- Two air hoses of 6 mm and two switch leads of 2.6 mm rise through a steel plate to a wire gripper. This part lines the hole, so that they don't chafe on its edges, and steers them upright above it.
- Plate: 25 mm thick. The hole is 18 mm across, with a 0.5 mm chamfer at the top.
- It is pushed in from above by hand, before the hoses are threaded, and must then stay put when they are tugged.
- The gripper's post stands beside it: its nearest face is 14 mm from the hole's axis.
- Nothing here moves, and the only load is the pull of the hoses.
- Indoor factory air.
- We need 80 a year.

The sleeve has to be kind to hoses and hold itself in a plain hole. Acetal is smooth and springy enough for both. At 80 a year a mould wouldn't pay, so it is turned from bar and slotted.

The bore is 14.5 mm. Two hoses side by side take 12 mm, and the leads lie in the hollows between them. Both mouths have a 0.5 mm chamfer, because the lines bend away there and would chafe on a sharp edge.

Above the plate a 20 mm collar stops the sleeve from dropping through and rises 28 mm as a guide. It leaves 4 mm to the gripper's post.

At the lower end, crossed slots 2 mm wide and 15 mm long leave four fingers. The slots run past the plate's lower edge, so they are narrower than a switch lead: into a gap of 5 mm a lead of 2.6 mm could slip and rub on the steel. Their barbs measure 18.8 mm across and catch 0.4 mm a side under the plate, with 0.2 mm of play along the axis. The tips taper to 17 mm, so they find the hole.

Going in, each finger bends 0.4 mm. The inner corners of its curved section lie 1.8 mm from the neutral line, so the strain is 3 × 1.8 × 0.4 / 12.5² = 1.4 %, which acetal bears.

CAD program (OpenSCAD, mm):

```openscad
// Hose sleeve.

$fn = 96;

STEP_T = 25;
SLEEVE_D = 18;
SLEEVE_H = 28;
SLEEVE_BORE = 14.5;
// four fingers catch under the plate: barb's height and length, slots' width and length
SLEEVE_BARB = [0.4, 3];
SLEEVE_SLOTS = [2, 15];  // narrower than a switch lead of 2.6
LEAD_IN = 0.5;  // chamfer on seats, spigots and turned edges
HEAD_D = 20;

barb = SLEEVE_BARB[0];
tip = SLEEVE_BARB[1];
slot = SLEEVE_SLOTS[0];
finger = SLEEVE_SLOTS[1];
catch = -STEP_T - 0.2;

module sleeve() {
    rotate_extrude()
        polygon([
            [SLEEVE_BORE / 2, catch - tip + LEAD_IN],
            [SLEEVE_BORE / 2 + LEAD_IN, catch - tip],
            [SLEEVE_D / 2 - LEAD_IN, catch - tip],
            [SLEEVE_D / 2 + barb, catch - 0.5],
            [SLEEVE_D / 2 + barb, catch],
            [(SLEEVE_D - 0.1) / 2, catch],
            [(SLEEVE_D - 0.1) / 2, 0],
            [HEAD_D / 2, 0],
            [HEAD_D / 2, SLEEVE_H - LEAD_IN],
            [HEAD_D / 2 - LEAD_IN, SLEEVE_H],
            [SLEEVE_BORE / 2 + LEAD_IN, SLEEVE_H],
            [SLEEVE_BORE / 2, SLEEVE_H - LEAD_IN]
        ]);
}

module slots() {
    for (a = [0 : 90 : 270])
        rotate([0, 0, a])
            translate([SLEEVE_D / 2, 0, catch - tip])
                cube([SLEEVE_D / 2, slot, 2 * finger], center = true);
}

difference() {
    sleeve();
    slots();
}
```
